Design the armrest of a folding terrace chair. People rest bare forearms on it after it has stood in the sun, and lift the chair by it.

Take the rear face of the front leg as datum. The front leg's top, 38 wide and 25 long, lies ahead of it. The rear leg's top, 38 wide, runs from 360 to 415 behind it. Both are beech, level, and on your centre line. A round back post, 22.9 mm across, goes down through the arm into the rear leg; its axis crosses your underside 385 behind the datum and leans back 8°. The post takes 400 N about 100 mm above the arm, and your piece helps to steady it.

When the chair is folded a seat rail stops about 5 mm below the underside, so nothing may hang down. Folded width allows 85 mm across. Yearly need: 10,000.

Bare arms in the sun call for wood, and beech glues well to the beech legs. The arm is 520 long, 62 wide and 22 thick. It starts 35 ahead of the front leg and ends 45 behind the rear one.

The thickness comes from the front joint: two 10 mm dowels, 18 apart, go 16 deep in holes of 17, which leaves 5 mm of wood under the sitter's forearm.

The post passes through a 23 mm hole bored at 8°, a close fit for glue. At 62 wide there is 19.5 mm of wood on each side of it, so the arm can brace the post against sideways pull.

A router cuts the outline with 10 mm corners and rounds the edges of both faces at 6 mm, the radius of a stock cutter. The underside stays flat. The arm is oiled, with the glue faces left bare.

The part in FreeCAD (millimetres):

```python
"""Armrest. X runs back from its front end, which lies 60 ahead of the datum (the front leg's rear face); the underside is at z = 0.
HEAD_Y, ARM_FRONT and POST_Y count from midway between the legs."""

import math

import FreeCAD as App
import Part
from FreeCAD import Vector

SPAN = 360  # clear between front and rear leg; the seat rails' ends reach past it
FRONT_LEG_T = 25
ARM_L, ARM_W, ARM_T = 520, 62, 22
ARM_NOSE = 35  # in front of the front leg
ARM_CORNER, ARM_EDGE = 10, 6  # radii in plan and all round
POST_HOLE = 23
POST_RAKE = 8
POST_BACK = 25
DOWEL_D = 10
DOWEL_PITCH = 18
IN_ARM = 16
GLUE_ROOM = 1  # beyond the end of each dowel
HEAD_Y = SPAN / 2 + FRONT_LEG_T
ARM_FRONT = -HEAD_Y - ARM_NOSE
POST_Y = SPAN / 2 + POST_BACK  # at the arm's underside
PAIR = (-DOWEL_PITCH / 2, DOWEL_PITCH / 2)
ARM_DOWELS = [(ARM_NOSE + FRONT_LEG_T / 2, y) for y in PAIR]


def is_level(edge):
    return abs(edge.Vertexes[0].Z - edge.Vertexes[-1].Z) < 1e-4


arm = Part.makeBox(ARM_L, ARM_W, ARM_T, Vector(0, -ARM_W / 2, 0))
arm = arm.makeFillet(ARM_CORNER, [e for e in arm.Edges if not is_level(e)])
arm = arm.makeFillet(ARM_EDGE, [e for e in arm.Edges if is_level(e)])

dowel_holes = [
    Part.makeCylinder(DOWEL_D / 2, IN_ARM + GLUE_ROOM, Vector(x, y, 0))
    for x, y in ARM_DOWELS
]

rake = math.radians(POST_RAKE)
post_axis = Vector(math.sin(rake), 0, math.cos(rake))
post_hole = Part.makeCylinder(
    POST_HOLE / 2,
    4 * ARM_T,
    Vector(POST_Y - ARM_FRONT, 0, 0) - post_axis * (2 * ARM_T),
    post_axis,
)

result = arm.cut(dowel_holes).cut(post_hole)
Part.show(result)
```
